A hood closes the top of a bioreactor station and bears its touch screen. Use x from the left side, y back from the body's front and z up from the bench.
- Below, it meets a cover at z 498 and continues its outline: a body 460 mm wide with its front at y 0, and a tower on the right, from x 304, reaching forward to y -243. A 152 mm radius joins them.
- Behind y 80 it sits over a flat metal roof whose top is at z 647.
- Frame flanges inside both sides, at x 5 and 455, have M4 nuts at y 70, z 530 and 615.
- The screen's post, with a 56 mm foot, stands at x 416, y -110, z 514. Four M5 screws on a 30 mm circle, at 45 degrees to x, clamp it through the hood to a metal plate whose top is at z 504.
- Pushed against its tilt stop, the screen puts up to 92 N x 0.3 m = 28 N m on the foot before the station tips.
- The screen's cable leaves forward through an M12 gland at x 330, z 545.
- Wiped with mild detergent. Make 500 a year.

The deck follows a 152 mm curve and the body's top leans in on all sides, which suits a mould, but 500 a year is few for a steel injection mould of this size. I cast the hood in polyurethane as an open shell with walls of about 5 mm, then paint it.

The post decides the deck. Between its foot and the metal plate below there are 10 mm to fill, so a pad doubles the 5 mm wall there and runs into the right-hand wall. The screws then clamp solid material instead of bending a thin skin. At 28 N m the foot's edge presses with 28 000 / (π x 56³ / 32) = 1.6 MPa, besides the screws' clamping.

A casting this wide won't repeat exactly. Its four M4 side screws therefore pass 7 mm holes, which allow 1.5 mm either way, and the left wall is 1.5 mm thinner at the frame to make room for shims.

The gland gets a 12.2 mm hole in the upright front wall, above the deck.

CAD program (FreeCAD, mm):

```python
"""Hood."""

import math
import FreeCAD as App
import Part
from FreeCAD import Vector

RIGHT, BACK, UP = Vector(1, 0, 0), Vector(0, 1, 0), Vector(0, 0, 1)
WIDTH, HEIGHT, REAR = 460, 706, 305
WALL, EDGE_R, TOWER_R = 5, 12, 6
SEAM_Z, DECK_Z, HOOD_KNEE, HOOD_LEAN, SHOULDER, ROOF_R = 498, 514, 635, 45, 12, 22
COVER_BACK, COVER_HOLE, SHIM_T = 80, 7, 1.5  # wide holes and a choice of shims take up the castings' scatter
RECESS_R, TOWER_X, TOWER_KNEE, PUMP_WALL, DECK_FRONT, BAY_FRONT = 152, 304, -200, -266, -238, -305
BROW_Z = 427
SHEET = 2
BULKHEAD_Y = 55
X0, X1, Z1 = WALL, WIDTH - WALL, 645
GLAND_AT = (330, 545)
POST_AT = (416, -110)
POST_SCREWS = 15
PAD_T = 10
COVER_FIXINGS = [(x, 70, z) for x in (X0, X1) for z in (530, 615)]


def outline(corners, u=RIGHT, v=BACK):
    """A closed wire through corners (u, v) or (u, v, radius)."""
    points = [u * c[0] + v * c[1] for c in corners]
    bends = []
    for k, corner in enumerate(corners):
        p = points[k]
        if len(corner) == 2:
            bends.append((p, None, p))
            continue
        radius = corner[2]
        before = (points[k - 1] - p).normalize()
        after = (points[(k + 1) % len(points)] - p).normalize()
        half = before.getAngle(after) / 2
        reach = radius / math.tan(half)
        middle = p + (before + after).normalize() * (radius / math.sin(half) - radius)
        bends.append((p + before * reach, middle, p + after * reach))
    edges = []
    for k, (start, middle, end) in enumerate(bends):
        edges.append(Part.LineSegment(bends[k - 1][2], start).toShape())
        if middle is not None:
            edges.append(Part.Arc(start, middle, end).toShape())
    return Part.Wire(edges)


def rounded_rectangle(x, y, length, width, radius, z):
    """A wire centred on (x, y) at height z."""
    x0, x1, y0, y1 = x - length / 2, x + length / 2, y - width / 2, y + width / 2
    wire = outline([(x0, y0, radius), (x1, y0, radius), (x1, y1, radius), (x0, y1, radius)])
    return wire.translated(Vector(0, 0, z))


def block(x0, x1, y0, y1, z0, z1):
    return Part.makeBox(x1 - x0, y1 - y0, z1 - z0, Vector(x0, y0, z0))


def slant(y):
    """x of the tower's slanted left face."""
    return TOWER_X + (TOWER_KNEE - y) / 3


def recess(inset, front):
    """The plan's corners from the recess to the tower's front."""
    return [(TOWER_X + inset, inset, RECESS_R + inset), (TOWER_X + inset, TOWER_KNEE, 60), (slant(front) + inset, front)]


def cabinet(inset):
    """The covers' outside from the brow up, or with an inset the room in them."""
    knee, front = HOOD_KNEE - inset / 4, PUMP_WALL + inset
    plan = outline([(100, 30), (100, inset), *recess(inset, BAY_FRONT), (WIDTH - inset, BAY_FRONT), (WIDTH - inset, 30)])
    side = outline([(front, BROW_Z), (DECK_FRONT + 0.75 * inset, DECK_Z - inset, 8), (30, DECK_Z - inset), (30, BROW_Z)],
                   BACK, UP)
    tower = Part.Face(plan).extrude(UP * HEIGHT).common(Part.Face(side).extrude(RIGHT * WIDTH))
    if not inset:
        rim = [e for e in tower.Edges
               if e.BoundBox.YLength > 0.1 and e.BoundBox.ZMax > BROW_Z + 1 and e.CenterOfMass.x > 101]
        tower = tower.makeFillet(TOWER_R, rim)

    base = rounded_rectangle(WIDTH / 2, REAR / 2, WIDTH - 2 * inset, REAR - 2 * inset, EDGE_R - inset, knee)
    roof = rounded_rectangle(WIDTH / 2, (REAR + HOOD_LEAN - SHOULDER) / 2, WIDTH - 2 * SHOULDER - 1.5 * inset,
                             REAR - HOOD_LEAN - SHOULDER - 1.5 * inset, 30 - inset, HEIGHT - inset)
    top = Part.makeLoft([base, roof], True, True)
    top = top.makeFillet(ROOF_R - inset, [e for e in top.Edges if e.BoundBox.ZMin > HEIGHT - inset - 0.1])
    body = Part.Face(base).extrude(UP * (BROW_Z - knee))
    return top.fuse(body).fuse(tower).removeSplitter()


hood = cabinet(0).cut(cabinet(WALL))
hood = hood.cut(block(-1, WIDTH + 1, COVER_BACK, REAR + 1, 0, Z1 + SHEET))
hood = hood.cut(block(X0 - SHIM_T, X0 + 2, BULKHEAD_Y - 3, COVER_BACK, 0, Z1 - 7))  # room for the shims
hood = hood.cut(block(-1, WIDTH + 1, BAY_FRONT - 1, REAR + 1, 0, SEAM_Z))

pad = block(POST_AT[0] - 45, X1 + 1, DECK_FRONT + 3, 2, DECK_Z - PAD_T, DECK_Z - 3)  # pad under the screen
hood = hood.fuse(pad).removeSplitter()

holes = []
for k in range(4):
    angle = math.radians(45 + 90 * k)
    at = Vector(POST_AT[0] + POST_SCREWS * math.cos(angle), POST_AT[1] + POST_SCREWS * math.sin(angle), DECK_Z - PAD_T)
    holes.append(Part.makeCylinder(5.5 / 2, PAD_T, at))
holes.append(Part.makeCylinder(12.2 / 2, WALL, Vector(GLAND_AT[0], 0, GLAND_AT[1]), BACK))
for x, y, z in COVER_FIXINGS:
    holes.append(Part.makeCylinder(COVER_HOLE / 2, 2 * (WALL + 1), Vector(x - WALL - 1, y, z), RIGHT))

result = hood.cut(holes)
Part.show(result)
```
